In a telescopic way cover, three of the four boxes carry a soft wiper at the mouth, under the roof. Something stiff has to back that wiper and also catch the next smaller box when the cover is drawn out. One piece should suit all three boxes; a machine has six, which makes 900 a year.

From the roof's underside, at its open edge: the wiper is 10 mm deep, measured back from the edge. The next box's roof is 4.75 mm below. That box has a folded hem 220 mm wide, whose upper leg lies between 0.25 and 1.75 mm below the roof's underside and comes up against the piece edge-on. The three roofs are 385, 376.5 and 368 mm wide outside, in 1.5 mm stainless sheet, with 5 mm inside bends. Coolant gets in.

A plain flat strip does both jobs. It is 304, laser-cut, so that it can be spot welded to the stainless roof and won't rust under coolant.

Thickness comes from the hem. Its leg ends 1.75 mm below the roof, so 2 mm catches the whole edge of the sheet and still leaves 2.75 mm above the next roof.

Length comes from the smallest of the three boxes. Its roof is flat inside over 368 - 3 - 10 = 355 mm, so a 350 mm strip lies between the bends there and in the two wider boxes as well. It also reaches well past both ends of the 220 mm hem.

The width is 10 mm, the depth of the wiper, which is then backed all the way. There are no holes, so it can't be fitted the wrong way round.

The model, in FreeCAD:

```python
"""Wiper strip. Under the far edge of a roof, it backs the wiper and catches the next box's hem.

The origin is the middle of its lower face, 2 mm below the roof's underside and 5 mm back from the open edge.
"""

import FreeCAD as App
import Part
from FreeCAD import Vector

STRIP_L, STRIP_W, STRIP_T = 350, 10, 2

strip = Part.makeBox(STRIP_W, STRIP_L, STRIP_T, Vector(-STRIP_W / 2, -STRIP_L / 2, 0))

result = strip
Part.show(result)
```
